At both ends of the lift's travel, something on each column must catch the carriage through a rubber buffer. That makes four a robot, 2,000 a year, and they should be one part.

The column's front offers a strip 40 wide, in aluminium 10 thick. A groove 21 wide and 2 deep runs down its middle. The guide rail lies in it but ends 3 mm or more before the plane on which the buffer sits. The carriage strikes with the edge of a plate that stands 28 to 38 in front of the column. The buffer is 25 across and 20 high, with an M6 thread in its base.

Worst case, the lift motor drives the loaded carriage down with its peak force: 2,500 N plus 900 N of weight, shared by two stops, so 1,700 N each.

The load stands off from the column, so the natural shape is an angle. No 50 x 40 x 8 angle is rolled as a stock size, so it is sawn 40 long, as wide as that strip, from a 60 x 60 x 8 angle, and its legs are cut to 50 and 40. Then it is drilled and powder-coated. The stock's inner corner, drawn square here, has a radius of 8 that reaches under the heads of the two column screws, so before coating their holes are spot-faced 12 across on that side, down to the leg's 8.

The 50 leg carries the buffer with its centre 36 out, so the carriage's plate strikes well within its 25. The other leg lies on the column and bridges the groove, with about 10 of contact on each side. Two M6 screws, 12 apart and 16 from the buffer's seat, hold it.

The weakest section is this leg at the screws. The load bends it with 1,700 x 32 = 54,000 N mm, and between the holes 286 mm³ remain, so the stress is 190 MPa. S235 would leave little in hand for a stop that takes blows, so it is S355. Turned over, the same piece serves the upper end.

CAD program (CadQuery, mm):

```python
"""End stop."""

import cadquery as cq

CLEAR = {3: 3.4, 4: 4.5, 5: 5.5, 6: 6.6, 8: 9, 10: 11, 12: 13.5}
END_STOP, END_STOP_SCREWS, END_STOP_BUFFER = (50, 40, 8), [(-6, -16), (6, -16)], 36


def make_end_stop():
    """An angle on the column's front; Z is the way its buffer points."""
    out, down, t = END_STOP
    screws = cq.Workplane("YZ").pushPoints(END_STOP_SCREWS).circle(CLEAR[6] / 2).extrude(t)
    buffer = cq.Workplane("XY").center(END_STOP_BUFFER, 0).circle(CLEAR[6] / 2).extrude(-t)
    return (
        cq.Workplane("XZ")
        .polyline([(0, 0), (out, 0), (out, -t), (t, -t), (t, -down), (0, -down)])
        .close()
        .extrude(20, both=True)
        .cut(screws)
        .cut(buffer)
    )


result = make_end_stop()
```
